100 a year are needed of the fixed ring between a robot's pedestal and its waist reducer. Heights are from the pedestal's top; angles run anticlockwise from its locating pin.

- Pedestal: 176 pilot, 1 high; 10 mm diamond pin at radius 116.5, relieved radially, standing 10 high; M10 threads on a 233 circle at ±12.9°, ±64.3°, ±115.7° and ±167.1°.
- Reducer: seat at 58; 199 spigot reaching 23 down; 250 flange, 20 thick, with 14 equally spaced M10 holes on the 233 circle, the first at 12.9°. It must stay on the ring when both are lifted off.
- Fixed cable tube: seat at 22, 64 pilot reaching 16 down, four M5 screws on a 76 circle.
- Stop block at 154.3°: back face 123 from the axis, 100 wide, heights 4 to 48; 24 × 8 tenon; M10 screws at ±40, heights 16 and 36. It brings 32 kN sideways.
- Tilting moment 2,650 N m.
- Holds grease, which must drain.
- Turret above 79; its stop pin, sleeve included, sweeps outside radius 152. At the waist's mid-travel the turret's zero notch stands at 282°, and the ring needs one in line with it.

The ring is a thick-walled cup that takes moment, holds grease and needs two concentric seats. I cast it in ductile iron and turn it all over, with both seats cut in one chucking.

Outside it is 270 across and 77 high, inside the sweeping pin and 2 below the turret. Between the 199 bore and the outside the wall is 35.5 thick, enough for the 233 bolt circle. Eight plain holes let the reducer's screws run through into the pedestal; the other six are threaded 20 deep, so the reducer stays on the ring when lifted. At 2,650 N m the most loaded of eight evenly spaced screws would carry 4 × 2,650 / (8 × 0.233) = 5.7 kN; these stand closer together beside the pin and opposite it, which makes it 6.3 kN.

The stop block sits on a milled flat with a slot for its tenon. The slot's side takes the blow: 32,000 / (44 × 8) = 91 MPa.

A threaded M8 drain opens 4 above the floor, between two screws. A notch in the top rim marks the waist's zero.

The part in build123d (millimetres):

```python
"""Waist ring. Eight of reducer 1's screws pass through it into the pedestal; six hold the reducer to it when the arm is lifted off.
z = 0 is the pedestal's top. Angles here run from +x, and the locating pin is at 258 degrees."""

import math
from typing import NamedTuple
from build123d import *

PEDESTAL_TURN = 12
PITCH = {3: 0.5, 4: 0.7, 5: 0.8, 6: 1, 8: 1.25, 10: 1.5, 12: 1.75}
CORE = {3: 2.5, 4: 3.3, 5: 4.2, 6: 5, 8: 6.8, 10: 8.5, 12: 10.2}
CLEAR = {3: 3.4, 4: 4.5, 5: 5.5, 6: 6.6, 8: 9, 10: 11, 12: 13.5}
SINK = {4: 8, 5: 10, 6: 11, 8: 15, 10: 18, 12: 20}
MARK_W = 4
MARK_DEEP = 1.5
RING_D, RING_H, RING_STEP = 270, 77, (262, 6)
RING_FLOOR, RING_SEAT, RING_BORE, RING_BOLTS, RING_PILOT, RING_RECESS = 22, 58, 251, 233, 176, 2
GUIDE_PILOT = 64
DOG_FLAT = 123
DOG_LOW = 4
DOG_H = 44
DOG_SCREWS = (80, 20)
DOG_TENON = (24, 8)
DOG_EARS = (100, 8)


class Cycloid(NamedTuple):
    """The flange's seat is z = 0, the output looks up. Each pair is a diameter and a height."""
    spigot: tuple
    flange: tuple
    neck: tuple
    output: tuple
    bore: float
    race: float  # width of a main bearing
    ratio: float
    grams: int
    label: str


REDUCER_1 = Cycloid((199, 23), (250, 20), (199, 32), (182, 49), 75, 13, 36.75, 19500, "hollow cycloidal reducer, RV-100C class, 36.75:1, 980 N m, tilting moment 2,450 N m and 4,900 in a stop")
WAIST_MIDDLE = 90 + PEDESTAL_TURN


class Holes(NamedTuple):
    """Like holes at spots of a plane. Their mouths lie at a level over it, and look up (way 1) or down (-1)."""
    spots: list
    level: float
    way: int
    d: float
    depth: float
    kind: str = "drill"  # drill, spot face, ream, tap, blind ream or blind tap
    sink: tuple = (0, 0)  # counterbore: diameter, depth
    plane: Plane = Plane.XY
    pitch: float = 0

    def mouths(self, deep=0):
        """A location in each hole, with z looking out of it."""
        return [self.plane.location * Pos(x, y, self.level - self.way * deep) * Rot(90 - 90 * self.way, 0, 0) for x, y in self.spots]

    def turned_over(self):
        """The same through holes, from their other end."""
        return self._replace(level=self.level - self.way * self.depth, way=-self.way)


def clear(spots, level, way, m, depth, sunk=0, plane=Plane.XY):
    return Holes(spots, level, way, CLEAR[m], depth, "drill", (SINK[m], sunk) if sunk else (0, 0), plane)


def tapped(spots, level, way, m, depth, blind=True, plane=Plane.XY):
    return Holes(spots, level, way, m, depth, "blind tap" if blind else "tap", (0, 0), plane, PITCH[m])


def reamed(spots, level, way, d, depth, blind=True, plane=Plane.XY):
    return Holes(spots, level, way, d, depth, "blind ream" if blind else "ream", (0, 0), plane)


def core_drill(holes):
    """The stock drill that goes before the tap."""
    return CORE[holes.d] if holes.pitch == PITCH.get(holes.d) else holes.d - holes.pitch


def drill(*sets):
    """Cuts sets of holes into the piece being built. A blind thread's drill goes three pitches deeper."""
    for holes in sets:
        with Locations(*holes.mouths()):
            Hole(holes.d / 2, holes.depth)
            if holes.sink[0]:
                Hole(holes.sink[0] / 2, holes.sink[1])
            if holes.kind == "blind tap":
                Hole(core_drill(holes) / 2, holes.depth + 3 * holes.pitch)
            if holes.kind == "blind ream":
                Hole(holes.d / 2 - 0.1, holes.depth + 0.6)


def polar(r, *angles, at=(0, 0)):
    return [(at[0] + r * math.cos(math.radians(a)), at[1] + r * math.sin(math.radians(a))) for a in angles]


def circle_of(d, count, start=0, at=(0, 0)):
    return polar(d / 2, *(start + 360 * k / count for k in range(count)), at=at)


def corners(w, h, at=(0, 0)):
    return [(at[0] + x * w / 2, at[1] + y * h / 2) for x, y in ((1, 1), (-1, 1), (-1, -1), (1, -1))]


def chamfered(profile):
    """A half section's corners (diameter, z, chamfer if any) as points (radius, z)."""
    points, out = [Vector(p[0] / 2, p[1]) for p in profile], []
    for k, (corner, p) in enumerate(zip(profile, points)):
        near = (points[k - 1], points[(k + 1) % len(points)])
        out += [p + (q - p).normalized() * corner[2] for q in near] if len(corner) > 2 else [p]
    return [(p.X, p.Y) for p in out]


def half_section(profile, plane=Plane.XY):
    """The face that turns about the plane's z axis."""
    with BuildSketch(Plane(plane.location * Plane.XZ.location)) as section:
        Polygon(*chamfered(profile), align=None)
    return section.sketch


def turn(profile, plane=Plane.XY, mode=Mode.ADD):
    """Revolves a half section into the piece being built."""
    revolve(half_section(profile, plane), Axis(plane.origin, plane.z_dir), mode=mode)


class Notch(NamedTuple):
    """A zero mark: a slot along a plane's x axis with round ends at two places, from the plane's level 0 down."""
    plane: Plane
    start: float
    end: float
    depth: float = MARK_DEEP


def notch(mark):
    """Cuts a zero mark into the piece being built."""
    with BuildSketch(mark.plane) as slot:
        with Locations(((mark.start + mark.end) / 2, 0)):
            SlotCenterToCenter(abs(mark.end - mark.start), MARK_W)
    extrude(slot.sketch, mark.depth, dir=-mark.plane.z_dir, mode=Mode.SUBTRACT)


def radial(angle):
    """The plane through the z axis that looks out at that angle; its y runs along z."""
    return Plane(Rot(0, 0, angle + 90) * Rot(90, 0, 0))


def outline(points, radius=0):
    """A polygon; a point's third number, or else the radius, rounds its corner."""
    with BuildSketch() as sketch:
        Polygon(*(p[:2] for p in points), align=None)
        for p in points:
            if r := p[2] if len(p) > 2 else radius:
                fillet(sketch.vertices().sort_by_distance((*p[:2], 0))[0], r)
    return sketch.sketch


RING_START, RING_PITCH = 270 - PEDESTAL_TURN, 360 / 14
DOG_ANGLE = RING_START - 8 * RING_PITCH  # the waist's stop, between two screws
CASE_1_SPOTS = circle_of(RING_BOLTS, 14, RING_START + RING_PITCH / 2)
RING_SPOTS, SHORT_SPOTS = ([CASE_1_SPOTS[j] for k in ks for j in (k, -1 - k)] for ks in ((0, 2, 4, 6), (1, 3, 5)))
RING_DOWEL = polar(RING_BOLTS / 2, RING_START)
GUIDE_SPOTS = circle_of(76, 4, 45)
RING_PROFILE = [(GUIDE_PILOT, RING_RECESS, 1), (RING_PILOT, RING_RECESS), (RING_PILOT, 0, 0.3), (RING_STEP[0], 0, 0.5), RING_STEP, (RING_D, RING_STEP[1], 1), (RING_D, RING_H, 1),
                (RING_BORE, RING_H, 1), (RING_BORE, RING_SEAT), (REDUCER_1.spigot[0], RING_SEAT, 1), (REDUCER_1.spigot[0], RING_FLOOR), (GUIDE_PILOT, RING_FLOOR, 1)]
RING_DRAIN = radial(RING_START + 180 + RING_PITCH)  # on the far side, between two screws
RING_HOLES = [clear(RING_SPOTS, RING_SEAT, 1, 10, RING_SEAT), tapped(SHORT_SPOTS, RING_SEAT, 1, 10, 20), tapped(GUIDE_SPOTS, RING_FLOOR, 1, 5, 8.5),
              reamed(RING_DOWEL, 0, -1, 10, 10), Holes([(0, RING_FLOOR + 4)], RING_D / 2, 1, CORE[8], (RING_D - REDUCER_1.spigot[0]) / 2 + 1, plane=RING_DRAIN),
              tapped([(0, RING_FLOOR + 4)], RING_D / 2, 1, 8, 12, plane=RING_DRAIN)]
MARK_ANGLE = 90  # the turret's notch; the ring's is in line with it when the waist is at its middle
RING_MARK = Notch(Plane(Rot(0, 0, MARK_ANGLE + WAIST_MIDDLE - PEDESTAL_TURN) * Pos(0, 0, RING_H)), RING_D / 2 + MARK_W, RING_D / 2, 8)
DOG_SEAT = Plane(radial(DOG_ANGLE).location * Pos(0, DOG_LOW + DOG_H / 2, DOG_FLAT))
DOG_THREADS, DOG_SLOT_DEEP = tapped(corners(*DOG_SCREWS), 0, 1, 10, 18, plane=DOG_SEAT), DOG_TENON[1] + 0.5


def dog_pocket(width, radius):
    """The flat for the waist's stop, or the slot for its tenon; both run out at the ring's foot."""
    return DOG_SEAT * outline(corners(width, DOG_H + 20, (0, -5)), radius)


def dog_flat():
    return dog_pocket(DOG_EARS[0] + 30, 8.5)


def dog_slot():
    return dog_pocket(DOG_TENON[0], 4.5)


with BuildPart() as ring:
    turn(RING_PROFILE)
    extrude(dog_flat(), RING_D / 2 - DOG_FLAT + 1, dir=DOG_SEAT.z_dir, mode=Mode.SUBTRACT)
    extrude(dog_slot(), DOG_SLOT_DEEP, dir=-DOG_SEAT.z_dir, mode=Mode.SUBTRACT)
    drill(*RING_HOLES, DOG_THREADS)
    notch(RING_MARK)

result = ring.part
```
